There is a window in the rear wall of a mower's front hood, and it needs closing, so that clippings and dew stay off the leads inside. Whatever closes it should be see-through and stay so in the sun.

Take the window's centre on the wall's inner face as the datum. The window is 176 mm wide and 27 high. The wall ends 5.5 mm below the window's lower edge. Above the window it is 10 mm to the hood's roof, and at each side 14 mm to the side walls. A steel plate stands 6 mm in front of the wall's inner face.

Nothing loads it but handling and vibration. It goes in from inside, before the hood is mounted. One a year.

A flat sheet behind the opening is enough. I choose acrylic, which stays clear outdoors, and cut it by laser, which also leaves smooth edges.

The narrow strip below the window settles the overlap. Of its 5.5 mm I use 3.5 for the glue, and leave 2 mm so that the pane can't stand out below the wall if it is placed a little low. The same overlap all round gives 183 × 34 mm.

At 2 mm thick the pane is stiff enough over a height of 27 mm, and stays 4 mm clear of the steel plate. The corners are rounded at 2 mm, since sharp ones chip. It has no holes: screws would need more room than the lower strip offers, and acrylic tends to crack around them.

The part in build123d (millimetres):

```python
"""Hood pane."""

from build123d import *

CUT = Mode.SUBTRACT
HOOD_WINDOW = (176, 358, 385)
HOOD_PANE_LAP = 3.5
PANE_T = 2


def blank(width, length, corner, holes):
    """A rectangle with round holes (x, y, d)."""
    with BuildSketch() as sketch:
        if corner:
            RectangleRounded(width, length, corner)
        else:
            Rectangle(width, length)
        for x, y, d in holes:
            with Locations((x, y)):
                Circle(d / 2, mode=CUT)
    return sketch.sketch


def hood_pane_outline():
    return blank(HOOD_WINDOW[0] + 2 * HOOD_PANE_LAP, HOOD_WINDOW[2] - HOOD_WINDOW[1] + 2 * HOOD_PANE_LAP, 2, [])


with BuildPart() as part:
    extrude(hood_pane_outline(), PANE_T)

result = part.part
```
